A skateboard's truck steers when the rider leans, and something must push it back to straight and cushion the ride. This part does so on the deck side, around a 9.53 mm kingpin. One end stands in a steel cup washer, 25 mm across inside with a 3.5 mm straight rim and a 2 mm corner radius. The other stands in a round seat in the swinging hanger, 25.4 mm across and 2 mm deep. The two floors are 13.7 mm apart with the steering straight, and tilt up to 24 degrees to each other at full travel. The load along the pin is about 175 N from a standing rider and 1.1 kN in a landing. We need 100,000 a year, for outdoor use.

Returning the hanger takes a spring that works in every direction of tilt and damps as well. A thick ring of cast polyurethane, 90 Shore A, does both in one piece.

It is 14.5 mm tall in a 13.7 mm space, so it is squeezed 0.8 mm when straight. That preload takes out slack around the middle, where the board would otherwise wander.

Both ends stand in seats for 25 mm, so the sides are straight and the ring is 25 mm across, with 0.2 mm of play a side in the hanger. The 9.6 mm bore fits closely round the kingpin and keeps the ring central. A 1.2 mm chamfer eases one end into the washer's rounded corner; the hanger end has 0.5 mm. The mould parts where that smaller chamfer begins, which keeps the seam off the straight side.

The model, in FreeCAD:

```python
"""Barrel bushing."""

import FreeCAD as App
import Part
from FreeCAD import Vector

BARREL_D, BARREL_H, BUSHING_BORE = 25, 14.5, 9.6
CUP_CHAMFER, SEAT_CHAMFER = 1.2, 0.5  # of a bushing's end in its cup washer, and in the hanger

bushing = Part.makeCylinder(BARREL_D / 2, BARREL_H)
bottom_edge = min(bushing.Edges, key=lambda e: e.CenterOfMass.z)
bushing = bushing.makeChamfer(CUP_CHAMFER, [bottom_edge])
top_edge = max(bushing.Edges, key=lambda e: e.CenterOfMass.z)
bushing = bushing.makeChamfer(SEAT_CHAMFER, [top_edge])
bushing = bushing.cut(Part.makeCylinder(BUSHING_BORE / 2, BARREL_H + 2, Vector(0, 0, -1)))

result = bushing
Part.show(result)
```
